- Carries a light head above a machine's cover on a saddle that travels below it. The head must stand level and in line with a sensor on the saddle, and this part must not insulate it electrically.
- Datum: floor of the saddle's groove, at the column's middle.
- Saddle: groove 8.05 mm wide, 1 deep. Two M2.5 screws, 6 mm apart along it, come up 6 mm past the floor.
- Head: the same groove facing down, its floor 23 mm above the datum. Two M2.5 screws at the same spacing come down 6 mm past it.
- Cover: sheet at 20.2 to 21 mm height, with a slot 10 mm wide along the groove's direction. Nothing may touch it in 111 mm of travel.
- Two thin wires for the light pass through the same slot.
- Load: the head, under 0.1 kg. 200 columns a year.

With less than 0.1 kg on top, straightness matters and strength hardly does. The column is a block of 12 x 8 x 23 mm, milled from 6061-T6. Both ends are cut in one set-up, so they are parallel and the head stands level.

Its 8 mm width fits both grooves with 0.05 mm of play, which keeps the head from twisting out of line. It also leaves 1 mm on each side in the cover's slot. Wires laid on the outside would use up that gap, so they run in an open channel, 2.5 mm wide and deep, along one side.

Along the groove it measures 12 mm. That is room for two screws 6 mm apart at each end. The M2.5 threads are 7 mm deep for 6 mm of screw.

It is nickel-plated because nickel conducts, which an anodised surface would not.

The part in FreeCAD (millimetres):

```python
"""Column."""

import FreeCAD as App
import Part
from FreeCAD import Vector

UP = Vector(0, 0, 1)
DOWN = Vector(0, 0, -1)
PITCH = {2: 0.4, 2.5: 0.45, 3: 0.5, 4: 0.7, 5: 0.8, 8: 1}  # M8 is fine
DECK_MID, DECK_T = 96, 6
DECK_TOP = DECK_MID + DECK_T / 2
RAIL_12 = dict(w=12, h=8, pitch=25, sink=4.5, top=13, gap=3, wide=27, long=34.7, along=15, across=20, deep=3.5)
HEAD_FOOT = 139
COLUMN_L = 12
COLUMN_T = 8
COLUMN_SCREWS = 6
COLUMN_LET = 1
WIRE_WAY = 2.5
SADDLE_Z = DECK_TOP + RAIL_12["top"]
SADDLE_T = 6
SADDLE_TOP = SADDLE_Z + SADDLE_T


def spot(x, y, z, way=UP):
    """A place on a face, its z pointing out of the metal."""
    return App.Placement(Vector(x, y, z), App.Rotation(UP, way))


def both(size, middle=0):
    return middle - size / 2, middle + size / 2


def block(x, y, z):
    return Part.makeBox(x[1] - x[0], y[1] - y[0], z[1] - z[0], Vector(x[0], y[0], z[0]))


def bore(d, depth):
    return Part.makeCylinder(d / 2, depth, Vector(0, 0, 0), DOWN)


def drilled(d, depth):
    tip = Part.makeCone(d / 2, 0, 0.3 * d, Vector(0, 0, -depth), DOWN)
    return bore(d, depth).fuse(tip)


def tapped(d, depth):
    return bore(d, depth).fuse(drilled(d - PITCH[d], depth + 3 * PITCH[d]))


tall = HEAD_FOOT - SADDLE_TOP + 2 * COLUMN_LET
column = block(both(COLUMN_L), both(COLUMN_T), (0, tall))
column = column.cut(block(both(WIRE_WAY), (-COLUMN_T / 2, WIRE_WAY - COLUMN_T / 2), (0, tall)))  # channel for the light's wires
for x in both(COLUMN_SCREWS):
    for z, way in ((0, DOWN), (tall, UP)):
        column = column.cut(tapped(2.5, 7).transformed(spot(x, 0, z, way).toMatrix()))

result = column.removeSplitter()
Part.show(result)
```
